In a centrifuge's vacuum chamber, a thin aluminium liner is cooled by thermoelectric modules. We need the piece between them: it presses two modules onto the chamber floor, carries the liner and leads its heat down. 800 a year.

Zero is midway between the modules, on their upper faces.
- Modules: 40 mm square, centred at y ±28. They need an even 1 MPa.
- Three M4 cap screws at x 0, y −54, 0 and +54 pull toward the floor with 1.1 kN each. Heads are 4 mm high and 7 mm wide, on conical washers 9 mm wide and 1.1 mm thick.
- Liner: flat underside at z 10, held by M4 × 10 screws from above at x ±12, y ±28. They pass a 0.8 mm washer and 2 mm of sheet, and must not touch the modules.
- A temperature sensor or a thermal cut-out, with a 4 mm long M4 stud, goes into the end at −y.
- The guard ring's inner radius is 111 mm, about an axis 60 mm to one side.

Heat and clamping force both pass straight through, so a solid bar of 6061-T6 is right: 40 mm wide like the modules, 136 mm long and 10 mm thick. It is sawn from flat bar and faced on both sides, since a module conducts well only against a flat face.

Three equal screws give 3 × 1,100 / (2 × 40 × 40) = 1.03 MPa, but only on average. Each module takes one end screw and half of the middle one, and their pull centres at y 1,100 × 54 / 1,650 = 36, 8 mm outside the module's middle. The bar is too springy to even that out: under even pressure it would slope by some 0.09 mm across each module. So equal screws press the outer edges too hard and the inner ones hardly at all, and miss the even 1 MPa.

The bar therefore relies on unequal screws: the designer who sets their forces is asked for 0.6 kN at the ends and 2 kN in the middle, in place of 1.1 kN each. That gives 3,200 / (2 × 40 × 40) = 1 MPa, and keeps the bar level. Each half is a cantilever from the middle screw, with a stiffness of 69,000 × 40 × 10³ / 12 = 2.3 × 10⁸ N mm². Across the module, the end screw bends it down by 600 × 42,130 / (2.3 × 10⁸) = 0.11 mm, and an even push from the module bends it up by 1,600 × 15,680 / (2.3 × 10⁸) = 0.11 mm. What remains is a bow of some 0.005 mm, which the modules' grease takes up. The screws then bend the bar most severely at the middle one: (1,600 × 28 − 600 × 54) / (30 × 10² / 6) = 25 MPa, far below yield. With the usual friction factor of 0.2, the tightening torques are 0.2 × 600 × 4 = 480 N mm at the ends and 0.2 × 2,000 × 4 = 1,600 N mm in the middle, so 0.48 and 1.6 N m. An M4 screw of class 8.8 carries 2 kN at 2,000 / 8.78 = 228 MPa, about a third of its yield.

The counterbores are 10 mm wide and 5.5 mm deep. Washer and head need 5.1, so they stay 0.4 mm below the liner.

Four M4 threads go right through. The liner's screws enter 7.2 mm and end 2.8 mm above the modules.

The bar extends 14 mm past its end screws. That makes room for the sensor's thread, whose drilled hole stops 1.7 mm short of the counterbore.

The model, in CadQuery:

```python
"""Module block."""

import cadquery as cq

MODULE_Y = 28
MODULE = 40
BLOCK_L = 136
BLOCK_T = 10
CLAMP_Y = (-54, 0, 54)  # must be pulled with 0.6, 2 and 0.6 kN to keep the bar level on the modules
CLAMP_SINK = 5.5
LINER_SCREW_X = (-12, 12)
TAP_D = 4
TAP_PITCH = 0.7  # the thread's pitch
END_TAP_DEPTH = 5.2

result = (
    cq.Workplane("XY")
    .box(MODULE, BLOCK_L, BLOCK_T, centered=(True, True, False))
    # clamp screws, heads sunk from the top
    .faces(">Z").workplane(origin=(0, 0, 0))
    .pushPoints([(0, y) for y in CLAMP_Y])
    .cboreHole(4.5, 10, CLAMP_SINK)
    # liner screws, tapped through: plain at the major diameter
    .faces(">Z").workplane(origin=(0, 0, 0))
    .pushPoints([(x, y) for x in LINER_SCREW_X for y in (-MODULE_Y, MODULE_Y)])
    .hole(TAP_D)
    # tapped hole in the end, over a pilot three pitches deeper
    .faces("<Y").workplane(origin=(0, 0, BLOCK_T / 2))
    .cboreHole(TAP_D - TAP_PITCH, TAP_D, END_TAP_DEPTH, depth=END_TAP_DEPTH + 3 * TAP_PITCH)
)
```
